Design the piston for a small double-acting air cylinder that drives a vacuum valve. It sits on a stem shoulder 9.4 mm across, cut to 8 mm by two flats, which is the datum; a 6 mm stud rises 17 mm from it, threaded M6 over its last 9 mm. A cap nut, 15 mm across with a thread 7.5 mm deep, clamps it from above. The anodised bore is 40 mm. At the bottom of the 20 mm stroke, an undercut in the bore reaches up to 1.25 mm above the datum, and the cylinder's base is 5.5 mm below it. Air at up to 7 bar acts on either side, giving about 860 N, and must not leak through the stud hole. The air may be dry, and the cylinder should last 40,000 cycles at up to 80 °C. Quantity: 400 per year.

The stud and nut set the thickness. At 11 mm the piston leaves 6 mm of stud in the nut, and the stud doesn't bottom in its 7.5 mm thread.

I turn it from 6061-T6. The air puts only about 24 MPa on the stem's small shoulder, even allowing for flats on the stem. The nut's clamp adds more: tightened to 3 kN, it brings the total to about 110 MPa, still under half of the alloy's 240 MPa yield. The body is 39.5 mm across, so the metal stays 0.25 mm off the bore. A bought PTFE guide ring in a 2.5 mm groove does the guiding and can run dry. Its groove starts 1.5 mm up, just above the undercut.

Above it, a 4 mm groove with a 35 mm floor takes a 3 mm O-ring at 17% squeeze. It stays well clear of the undercut.

The stud hole is 6.1 mm. A counterbore under the nut, 11 mm across and 1.15 mm deep, holds a small O-ring that stops air passing along the stud.

CAD program (FreeCAD, mm):

```python
"""Piston."""

import FreeCAD as App
import Part
from FreeCAD import Vector

EDGE = 0.4
CYLINDER = 40
PISTON_D = 39.5
PISTON_T = 11
STUD = 6
GUIDE_BORE, GUIDE_W, GUIDE_AT, PISTON_RING_AT = 36.9, 2.5, 1.5, 7.5  # guide ring to ISO 10766
PISTON_RING = (35, 3)
GLAND = {1.5: 2, 2.5: 3.3, 3: 4}  # groove width by cord
NUT_GLAND_D = 11
NUT_GLAND_DEPTH = 1.15


def make_sleeve(outside, bore, length):
    sleeve = Part.makeCylinder(outside / 2, length)
    return sleeve.cut(Part.makeCylinder(bore / 2, length))


def ring_groove(ring, z):
    """The groove for an O-ring that seals in the cylinder's bore."""
    bore, cord = ring
    return make_sleeve(CYLINDER, bore, GLAND[cord]).translated(Vector(0, 0, z - GLAND[cord] / 2))


PISTON_HOLE = STUD + 0.1

piston = Part.makeCylinder(PISTON_D / 2, PISTON_T)
piston = piston.makeChamfer(EDGE, [e for e in piston.Edges if isinstance(e.Curve, Part.Circle)])
piston = piston.cut(ring_groove(PISTON_RING, PISTON_RING_AT))
piston = piston.cut(make_sleeve(CYLINDER, GUIDE_BORE, GUIDE_W).translated(Vector(0, 0, GUIDE_AT)))
piston = piston.cut(Part.makeCylinder(PISTON_HOLE / 2, PISTON_T))
piston = piston.cut(
    Part.makeCylinder(NUT_GLAND_D / 2, NUT_GLAND_DEPTH, Vector(0, 0, PISTON_T - NUT_GLAND_DEPTH))
)

result = piston
Part.show(result)
```
